A seated show figure of 9.2 kg needs a base that keeps it upright on a table. Its own underside is a flat box, 130 mm wide and 160 mm deep, with four M6 threads on 120 mm fore and aft by 80 mm across, centred on the box; they begin 5 mm above the underside and end at 10 mm. The centre of mass lies about 100 mm ahead of the box's centre. A guest may push with 40 N from the side or from the front, 318 mm above the table, and the figure must not tip. Nothing may scratch the table top. The heels rest on the table from 480 mm ahead of the centre, and the base must end before them. Three are made a year.

To resist 40 N at 318 mm, 9.2 kg needs a tipping edge 40 × 318/90 = 141 mm from the middle. The board's sides run from 144 mm at the front to 164 mm near the hips, about 158 mm at the centre of mass. It reaches 382 mm forward, short of the heels, and 83 mm back.

A flat laser-cut plate of 5052 aluminium does this without tools. It is 3.04 mm thick: 90 N at the edge, 95 mm outside the box, bends a 160 mm strip to about 35 MPa, far below yield.

The M6 screws come from below, so their heads must not touch the table. Each hole has an 11 mm counterbore, 1.6 mm deep, for an ultra-low head of 1.5 mm, and 1.4 mm of plate stays above it. The corners are rounded to 6 mm, the edges brushed, and the board is painted black. Painted metal alone would lie on the table top, where a 40 N push can slide it, and grit or a chipped edge then scratches. So self-adhesive felt, 1 mm thick, goes under the whole board, cut out round the four screw heads. It runs out to the board's edges, so that the tipping edge stays where it is. The figure sits 1 mm higher, and its hinged legs take that up.

The model, in build123d:

```python
"""Table board."""

from build123d import *

PLATE = 3.04
M6_CLEAR = 6.6
SEAT_POINTS = [(x, y) for x in (-40, 40) for y in (-60, 60)]  # M6 on 120 x 80
BOARD_EDGE = [(144, -382), (164, -12), (68, 83)]  # its left half
SEAT_SINK = (11, 1.6)
CUT = Mode.SUBTRACT
FAR = 500


def across(axis, at=0):
    """The sketch plane square to an axis: (y, z) for x, (x, z) for y, (x, y) for z."""
    return {"x": Plane.YZ.offset(at), "y": Plane.XZ.offset(-at), "z": Plane.XY.offset(at)}[axis]


def pad(axis, sketch, start, end, mode=Mode.ADD):
    """Extrudes a flat sketch along an axis, from start to end."""
    way = {"x": (1, 0, 0), "y": (0, 1, 0), "z": (0, 0, 1)}[axis]
    extrude([face.moved(across(axis, min(start, end)).location) for face in sketch.faces()], abs(end - start), dir=way, mode=mode)


def bosses(axis, spots, d, start, end, mode=Mode.ADD):
    with BuildSketch(mode=Mode.PRIVATE) as rounds:
        with Locations(*spots):
            Circle(d / 2)
    pad(axis, rounds.sketch, start, end, mode)


def holes(axis, spots, d, start=-FAR, end=FAR):
    bosses(axis, spots, d, start, end, CUT)


def outline(points, r=0):
    """A polygon with round corners."""
    with BuildSketch(mode=Mode.PRIVATE) as shape:
        Polygon(*points, align=None)
        if r:
            fillet(shape.vertices(), r)
    return shape.sketch


# 1 mm self-adhesive felt goes under it, out to its edges and cut out round the screw heads
with BuildPart() as board:
    pad("z", outline(BOARD_EDGE + [(-x, y) for x, y in BOARD_EDGE[::-1]], 6), 0, PLATE)
    holes("z", SEAT_POINTS, M6_CLEAR)
    holes("z", SEAT_POINTS, SEAT_SINK[0], 0, SEAT_SINK[1])

result = board.part
```
